A desktop 3D printer's heated table rides on this part, which slides front to back on two rods. Take the table's centre as datum, with x across and y along the travel. Three linear bearings, 15 mm in diameter and 24 mm long, lie below with their axes along y, centred at (61.5, −34.5), (61.5, 20.5) and (−61.5, 0); their axes run 6.5 mm under this part's lower face. Each is held by a strap with two M3 screws, 13 mm to either side of its axis. Nine M3 supports for the table stand above at x and y of −84, 0 and 84, and a belt holder hangs below on M3 screws at (6, ±8). The part carries the table and a 1 kg print at 2 m/s², close under a surface at 100 °C, and must stay inside 190 × 190 mm. 30,000 are needed a year.

The part must be flat, light and unharmed by the table's heat, so it is a 5 mm plate of aluminium 5052-H32. At this volume the outline, windows and bearing slots are blanked in a press. The 3.4 mm screw holes are narrower than the plate is thick, so they are drilled.

Each bearing lies on the two long edges of a slot, 7.5 × 24.3 mm. A 15 mm cylinder on edges 7.5 mm apart has its axis √(7.5² − 3.75²) = 6.5 mm below them, which is the height asked for. Blanking leaves the slot wider on the die's side, though, by about 0.3 mm at each edge in 5 mm plate. A bearing on that side sinks to √(7.5² − 4.05²) = 6.3 mm. All three sink alike, so the table stays level but lies 0.2 mm lower, and the straps need at least that much gap at their feet to draw tight. The slot aligns the bearing without a machined seat.

The outline reaches out only to the table's outer supports, and is 178 mm square overall. With four windows the plate weighs about 0.28 kg, against 0.42 kg for a full square. The corners of outline and windows have 3 mm radii.

The model, in CadQuery:

```python
"""Y carriage."""

import cadquery as cq

M3_CLEAR = 3.4
BUSH_LONG = 24
Y_ROD_OFFSET = 61.5
CARRIAGE_THICK = 5
BED_PITCH = 84
BED_HOLES = [(i * BED_PITCH, j * BED_PITCH) for i in (-1, 0, 1) for j in (-1, 0, 1)]
Y_BUSHES = [(Y_ROD_OFFSET, -34.5), (Y_ROD_OFFSET, 20.5), (-Y_ROD_OFFSET, 0)]
CLIP_HOLE = 13
BELT_HOLDER_HOLES = [(6, -8), (6, 8)]
CLIP_HOLES = [(x + i * CLIP_HOLE, y) for x, y in Y_BUSHES for i in (-1, 1)]


def prism(points, height, corner):
    """A polygon extruded upwards, with its corners rounded."""
    return cq.Workplane("XY").polyline(points).close().extrude(height).edges("|Z").fillet(corner)


def carriage_outline():
    edge = BED_PITCH + 5
    quarter = [(edge, 8), (81, 16), (81, 58), (edge, 78), (edge, edge), (78, edge), (48, 64), (32, 64), (9, edge)]
    half = quarter + [(-x, y) for x, y in reversed(quarter)]
    return half + [(-x, -y) for x, y in half]


def carriage_windows():
    return [[(i * x, j * y) for x, y in ((16, 14), (40, 14), (40, 52), (26, 52), (16, 62))] for i in (-1, 1) for j in (-1, 1)]


BUSH_SLOT = (7.5, BUSH_LONG + 0.3)  # the bearing lies on its two long edges
CARRIAGE_CORNER = 3

carriage = prism(carriage_outline(), CARRIAGE_THICK, CARRIAGE_CORNER)
for window in carriage_windows():
    carriage = carriage.cut(prism(window, CARRIAGE_THICK, CARRIAGE_CORNER))

result = (
    carriage.faces(">Z")
    .workplane(origin=(0, 0, CARRIAGE_THICK))
    .pushPoints(Y_BUSHES)
    .rect(*BUSH_SLOT)
    .cutThruAll()
    .pushPoints(BED_HOLES + CLIP_HOLES + BELT_HOLDER_HOLES)
    .hole(M3_CLEAR)
)
```
